Removable side panel for a machine bed, one of a row set end to end.

- Datum: machine centre for x, floor for z, the panel's own middle lengthwise.
- Joints to the next panels are 1,165 mm apart. At each, a bracket reaches out to x = 1170, with faces at z = 196 and 618 and M5 threads at x = 1140, 18 mm inside the joint, above and below.
- The panel's outer face is at x = 1175, its top at 620 and its bottom at 194.
- A folding way cover slides along the top, with its edge at x = 1126. Its guide tabs hang down at x = 1108 to 1114 and need a smooth edge to run along.
- Must come off alone, without its neighbours.
- 400 a year, used on both sides of the machine.

The panel has to reach round the brackets above and below, so it is a channel: 426 mm high with two flanges of 59 mm. One sheet of 2 mm DC01, laser-cut, folded and powder-coated, gives that, and the flanges stiffen it between brackets more than a metre apart.

The upper flange is also a track. It starts at x = 1116, which carries the way cover's edge over 10 mm and leaves its tabs 2 mm.

The length is 1,164.5 mm, so that half a millimetre is left at the joints for coating and fitting. Each flange has a 6.6 mm hole 18 mm from each joint line. The M5 screws have room to align the row. The shape is the same end for end, so one part serves both sides.

The model, in CadQuery:

```python
"""Middle skirt."""

import cadquery as cq

TOP, BOTTOM, HALF_WIDTH, SHEET = 620, 194, 1175, 2
SKIRT_X, SKIRT_SCREW_X, SKIRT_SCREW_OFF, SEAM = 1116, 1140, 18, 0.5
SKIRT_MID = 1165
CLEAR = {3: 3.4, 4: 4.5, 5: 5.5, 6: 6.6, 8: 9, 10: 11}
BOTH = (1, -1)

length = SKIRT_MID

# Folded sheet: outer block less its inside, one thickness as the inside radius
outside = (
    cq.Workplane("XY", origin=(SKIRT_X, 0, BOTTOM))
    .box(HALF_WIDTH - SKIRT_X, length - SEAM, TOP - BOTTOM, centered=(False, True, False))
    .faces(">X").edges("|Y").fillet(2 * SHEET)
)
inside = (
    cq.Workplane("XY", origin=(SKIRT_X, 0, BOTTOM + SHEET))
    .box(HALF_WIDTH - SHEET - SKIRT_X, length - SEAM, TOP - BOTTOM - 2 * SHEET, centered=(False, True, False))
    .faces(">X").edges("|Y").fillet(SHEET)
)

# Screw holes through both flanges
holes = (
    cq.Workplane("XY", origin=(0, 0, BOTTOM))
    .pushPoints([(SKIRT_SCREW_X, s * (length / 2 - SKIRT_SCREW_OFF)) for s in BOTH])
    .circle(CLEAR[6] / 2)
    .extrude(TOP - BOTTOM)
)

result = outside.cut(inside).cut(holes)
```
